- Holds four steering servos and their circuit board inside an underwater vehicle's tail, and comes out as one unit. Dry air. 20 a year.
- Datum: its seat in the tail cone, z aft along the hull axis.
- Cone: bore Ø122 behind the seat; four M4 threads on radius 70, on the diagonals.
- Propulsion motor: Ø63, its front end at z = 68. Its 7 mm cable runs forward past the core, 23 mm to port of the axis and 45 mm above it.
- Servos: one facing up, down and to each side. Outputs at z = 47; cases 40 x 20 mm, from z = 17 to 57, starting 12 mm from the axis. Ears rest 39 mm from the axis, with M3 screws at z = 13 and 61, 5 mm to either side.
- Each lead leaves the case's aft end 18.5 mm from the axis.
- Each output's gear must hold a 25 mm centre distance to its fin's wheel; peak torque is 3.2 N m on a 10 mm pitch radius.
- Board: 76 mm square, holes at ±33 mm, on 6 mm spacers in front. Its converter needs cooling.

Gear mesh decides this part. At 3.2 N m the teeth push with 320 N and spread with 320 × tan 20° = 116 N along the hull. So each case sits between two solid slot ends, 40.1 mm apart for a 40 mm case, and the screws don't set the mesh. One milled block of 6061-T6 puts all four slots in a fixed relation to the seat.

The slots run right across, so each servo slides in sideways. Between them a column 23.4 mm square remains, ample for these loads. Lead channels 8 mm wide in the aft wall open to the same side, so a servo goes in with its lead attached.

Four arms, 6 mm thick, reach the screws at radius 70. Steps of 121.88 mm centre the block in the 122 mm bore. The foot is left solid in front, apart from screw holes, so a soft pad behind the board can pass the converter's heat into the metal.

CAD program (FreeCAD, mm):

```python
"""Servo core. One block that holds all four servos and the tail board; z = 0 is its seat in the cone, and its arms' steps centre it."""

import math
import FreeCAD as App
import Part
from FreeCAD import Vector

CORE_SEAT = 2378
FIN_ROOM_D = 122
DIAGONALS = (45, 135, 225, 315)
FIN_AT = 2450
FIN_ANGLES = (90, 180, 270, 0)
MODULE = 1
PINION_TEETH = 20
WHEEL_TEETH = 30
SERVO_X = -MODULE * (PINION_TEETH + WHEEL_TEETH) / 2
SERVO_L = 40
SERVO_FOOT = 12
SERVO_EAR = 39
SERVO_OFFSET = -10
SERVO_HOLES = [(SERVO_OFFSET + x, y) for x in (-24, 24) for y in (-5, 5)]
SERVO_PLAY, SERVO_TAP = 0.1, 7  # the case's ends lie in a milled slot, which sets the gears' mesh
SERVO_LEAD_Z = 18.5
CHANNEL_W = 8
CHANNEL_L = 24
CORE_END = 2444
CORE_ARM_T = 6
CORE_ARM_W = 14
CORE_SCREW_R = 70
CORE_W, CORE_FILLET, CORE_PILOT_D, CORE_PILOT_L = 28, 8, FIN_ROOM_D - 0.12, 3
TAIL_HOLES = [(x, y) for x in (-33, 33) for y in (-33, 33)]

ORIGIN, Z_AXIS = Vector(0, 0, 0), Vector(0, 0, 1)


def polar(r, angle):
    return r * math.cos(math.radians(angle)), r * math.sin(math.radians(angle))


PITCH = {3: 0.5, 4: 0.7, 5: 0.8, 6: 1}
CLEARANCE = {3: 3.4, 4: 4.5, 5: 5.5}


def drill_depth(d, depth):
    return depth + 3 * PITCH[d]


def tapped(d, depth):
    """A blind tapped hole from z = 0 down: the thread, then the tap drill and its point."""
    core, end = d - PITCH[d], drill_depth(d, depth)
    thread = Part.makeCylinder(d / 2, depth, Vector(0, 0, -depth))
    drill = Part.makeCylinder(core / 2, end, Vector(0, 0, -end))
    point = Part.makeCone(0, core / 2, 0.3 * core, Vector(0, 0, -end - 0.3 * core))
    return thread.multiFuse([drill, point]).removeSplitter()


def bore(d, depth, above=0):
    """A flat-bottomed hole from z = above down to -depth."""
    return Part.makeCylinder(d / 2, depth + above, Vector(0, 0, -depth))


def slot(length, width, height):
    """A slot along x from z = 0 up, with its length between the centres of its ends."""
    x, r = length / 2, width / 2
    edges = [
        Part.LineSegment(Vector(-x, -r, 0), Vector(x, -r, 0)),
        Part.Arc(Vector(x, -r, 0), Vector(x + r, 0, 0), Vector(x, r, 0)),
        Part.LineSegment(Vector(x, r, 0), Vector(-x, r, 0)),
        Part.Arc(Vector(-x, r, 0), Vector(-x - r, 0, 0), Vector(-x, -r, 0)),
    ]
    wire = Part.Wire([edge.toShape() for edge in edges])
    return Part.Face(wire).extrude(Vector(0, 0, height))


def block(length, width, height):
    """A box from z = 0 up, centred on the z axis."""
    return Part.makeBox(length, width, height, Vector(-length / 2, -width / 2, 0))


def fillet_corners(shape, within):
    """Fillets the upright edges that lie within a radius of the z axis."""
    edges = [
        e for e in shape.Edges
        if e.BoundBox.ZLength > 1 and math.hypot(e.CenterOfMass.x, e.CenterOfMass.y) < within
    ]
    return shape.makeFillet(CORE_FILLET, edges)


def core_bodies():
    """The cross that carries the servos, and the foot with its four arms."""
    height = CORE_END - CORE_SEAT
    cross = block(2 * SERVO_EAR, CORE_W, height).fuse(block(CORE_W, 2 * SERVO_EAR, height))
    cross = fillet_corners(cross.removeSplitter(), SERVO_EAR)
    arm = slot(2 * CORE_SCREW_R, CORE_ARM_W, CORE_ARM_T)
    arms = [arm.rotated(ORIGIN, Z_AXIS, angle) for angle in DIAGONALS[:2]]
    foot = block(2 * SERVO_EAR, 2 * SERVO_EAR, CORE_ARM_T).multiFuse(arms)
    foot = fillet_corners(foot.removeSplitter(), CORE_SCREW_R)
    return cross, foot


SERVO_SLOT_FLOOR, SERVO_END = SERVO_FOOT - 0.3, SERVO_OFFSET + SERVO_L / 2
CHANNEL_DEPTH = CORE_END - (FIN_AT + SERVO_X + SERVO_END) + 0.5

servo_z = FIN_AT + SERVO_X - CORE_SEAT
cross, foot = core_bodies()
pilot = foot.common(Part.makeCylinder(CORE_PILOT_D / 2, CORE_PILOT_L))
piece = foot.translated(Vector(0, 0, -CORE_ARM_T)).multiFuse([pilot, cross]).removeSplitter()

screw_hole = bore(CLEARANCE[4], CORE_ARM_T)
piece = piece.cut([screw_hole.translated(Vector(*polar(CORE_SCREW_R, angle), 0)) for angle in DIAGONALS])
tail_hole = bore(3, CORE_ARM_T, CORE_PILOT_L)
piece = piece.cut([tail_hole.translated(Vector(x, y, 0)) for x, y in TAIL_HOLES])

# The servo at angle 0 faces +x; the others are turned about z
servo_slot = Part.makeBox(
    SERVO_EAR - SERVO_SLOT_FLOOR, 2 * SERVO_EAR, SERVO_L + SERVO_PLAY,
    Vector(SERVO_SLOT_FLOOR, -SERVO_EAR, servo_z + SERVO_OFFSET - (SERVO_L + SERVO_PLAY) / 2),
)
piece = piece.cut([servo_slot.rotated(ORIGIN, Z_AXIS, angle) for angle in FIN_ANGLES])

channel = slot(CHANNEL_L, CHANNEL_W, CHANNEL_DEPTH)
channel = channel.translated(Vector(CHANNEL_L / 2, SERVO_LEAD_Z, CORE_END - CORE_SEAT - CHANNEL_DEPTH))
piece = piece.cut([channel.rotated(ORIGIN, Z_AXIS, angle) for angle in FIN_ANGLES])

servo_hole = tapped(3, SERVO_TAP).rotated(ORIGIN, Vector(0, 1, 0), 90)
piece = piece.cut([
    servo_hole.translated(Vector(SERVO_EAR, y, servo_z + x)).rotated(ORIGIN, Z_AXIS, angle)
    for angle in FIN_ANGLES for x, y in SERVO_HOLES
])

result = piece.removeSplitter()
Part.show(result)
```
